On dull days pupils turn a solar marble machine by hand. The handle is made of two equal plates, one on the other; this is that plate.

- The drive key, 9 mm wide and 3 ± 0.2 mm thick, sticks out 5.2 mm behind a spacer 14 mm long and 12 mm wide. The plates fit over it.
- The machine's base lies 23.7 mm below the key's axis, and the handle must turn clear of it.
- Hand torque is up to 300 N·mm, in either direction.
- No sharp corners.
- Two per machine, 6,000 a year.

Turning works equally well both ways if the handle is symmetrical, so the plate is a bar with the key in its middle and fully rounded ends. At 34 mm long it reaches 17 mm from the axis and clears the base by 6.7 mm. Pressed about 14 mm out at both ends, 300 N·mm takes 300 / 28 = 11 N a finger.

The width of 12 mm covers the spacer and leaves 4.4 mm of wood on each side of the key slot. The slot lies along the bar and is 8.92 mm long, so that it grips the 9 mm key by its width. Crush ribs take up the varying thickness.

Laser-cut from 3 mm MDF, two plates give a 6 mm edge to hold. The key passes through the first and 2.2 mm into the second, so the two are glued face to face.

The part in CadQuery (millimetres):

```python
"""Crank plate."""

import cadquery as cq

T, SCATTER = 3, 0.2  # every wooden piece; MDF to EN 622-1 is that much thicker or thinner
GRIP = 0.08  # a slot is this much shorter than the key that is pressed into it
RIB_R, RIB_INSET = 1.5, 1.1  # a slot takes the thickest sheet, and crush ribs on its sides centre the thinnest
PINION_KEY_W = 9
CRANK_L, CRANK_W = 34, 12


def key_slot(width, grip=GRIP):
    """The slot for a flat key or tab of that width: tight at its ends, with crush ribs and room for glue along its sides."""
    rib_xs = (RIB_INSET - width / 2, width / 2 - RIB_INSET) if width > 4 * RIB_INSET else (0,)
    ribs = (
        cq.Workplane("XY")
        .pushPoints([(x, side * ((T - SCATTER) / 2 + RIB_R)) for x in rib_xs for side in (1, -1)])
        .circle(RIB_R)
        .extrude(T)
    )
    return cq.Workplane("XY").rect(width - grip, T + SCATTER).extrude(T).cut(ribs)


plate = cq.Workplane("XY").slot2D(CRANK_L, CRANK_W).extrude(T).cut(key_slot(PINION_KEY_W))

result = plate
```
